Each arm of a shoulder lever carries a plate horn on a short outrigger, which is this part. Measure outward from the arm's outer face. A steel flange, 5 mm thick and 98 mm across with a 50.2 mm bore, sits at 125 mm; the horn's own flange bolts to it. Three M10 nuts on a 76 mm circle lie on the side facing the arm. The plates hang with their centre 260 mm out and weigh 1,115 N. A 25 mm handle tube leaves the outrigger horizontally, towards the upright, at 65 mm. The horn is tube, 50 x 3 mm. 3,000 a year.

The plates bend the root with 1,115 N x 0.26 m = 290 N·m. The horn's own tube section, 50 x 3, takes that at about 60 MPa, so I cut the outrigger from the same size in mild steel and stock one tube fewer.

It is 127 mm long, so its end enters the flange by 2 mm and is welded inside the bore. The nuts come within 4 mm of the tube, so an outside bead would foul them.

A 25.2 mm hole in one wall, 65 mm out, takes the handle's end for welding. It faces the upright, at mid-height, where the plates' weight causes least stress. The far wall stays whole. Both ends are square saw cuts.

The part in OpenSCAD (millimetres):

```openscad
// Stub.

$fn = 96;

DEEP = 50;
ROD = 25;
SLIP = 0.2;
ARM_Y = 190;
HORN_D = 50;
HORN_WALL = 3;
STUB_L = 125;
STUB_FROM = ARM_Y + DEEP / 2;
LET_IN = 2; // stub and horn enter their flanges and are welded inside the bore, so that no bead lies by the nuts and heads
HANDLE_Y = 280;
eps = 0.01;

module round_tube(d, wall, length) {
    linear_extrude(length)
        difference() {
            circle(d = d);
            circle(d = d - 2 * wall);
        }
}

module stub() {
    difference() {
        round_tube(HORN_D, HORN_WALL, STUB_L + LET_IN);
        translate([0, 0, HANDLE_Y - STUB_FROM])
            rotate([0, 90, 0])
                cylinder(d = ROD + SLIP, h = HORN_D / 2 + eps);
    }
}

stub();
```
